A loaded arm rolls up onto a fixed post. This part is the post's base plate, set level on studs.

Datum: the column's centre; the arm arrives moving toward -x.
- A 120 mm square tube, otherwise closed, is welded on top. A 12 mm gusset runs from its back to x = -240 mm.
- Four M20 studs with nuts below and above, at x = 100 and -200, y = ±100 mm; washers 37 mm across.
- The floor plate below spans x from -280 to 180 and y ±170 mm.
- Load: 8 kN down, and 1.6 kN toward -x at 718 mm above the part's underside.
- 24 are made a year.

The arm pushes the post backward, so the plate reaches further that way: 250 mm behind the column's centre and 150 mm in front. The push gives 1.15 kN m. The 8 kN, 200 mm ahead of the rear studs, gives 1.6 kN m against it, so the front studs are not pulled up.

The plate stands on nuts and spans 300 mm between them. The downward load bends it with 0.53 kN m. With the push it is 1.3 kN m at most, and 20 mm of S355 sees about 85 MPa across the vent hole, even without the gusset's help. It is laser-cut to 400 x 260 mm with four 22 mm stud holes. A 30 mm hole under the column vents the tube during welding. The part stands on adjustable nuts, so no face needs milling.

The part in build123d (millimetres):

```python
"""Pedestal foot. x = 0 is the plate's middle; the column's centre, the brief's datum, is at x = 50."""

from build123d import *

def both(size):
    return (-size, size)


def grid(xs, ys):
    return [(x, y) for x in xs for y in ys]


CLEARANCE = {5: 5.5, 6: 6.6, 8: 9, 10: 11, 12: 13.5, 16: 17.5, 20: 22}
PEDESTAL_FOOT = (400, 260, 20)
PEDESTAL_FOOT_X = -50
PEDESTAL_STUDS = grid(both(150), both(100))


def holes(points, z, d, depth=None):
    with Locations(*[(x, y, z) for x, y in points]):
        Hole(d / 2, depth)


size = PEDESTAL_FOOT
corner = 5
bores = [(PEDESTAL_STUDS, CLEARANCE[20]), ([(-PEDESTAL_FOOT_X, 0)], 30)]
window = None

with BuildPart() as part:
    with BuildSketch():
        RectangleRounded(size[0], size[1], corner)
        if window:
            RectangleRounded(*window, 20, mode=Mode.SUBTRACT)
    extrude(amount=size[2])
    for points, d in bores:
        holes(points, size[2], d)

result = part.part
```
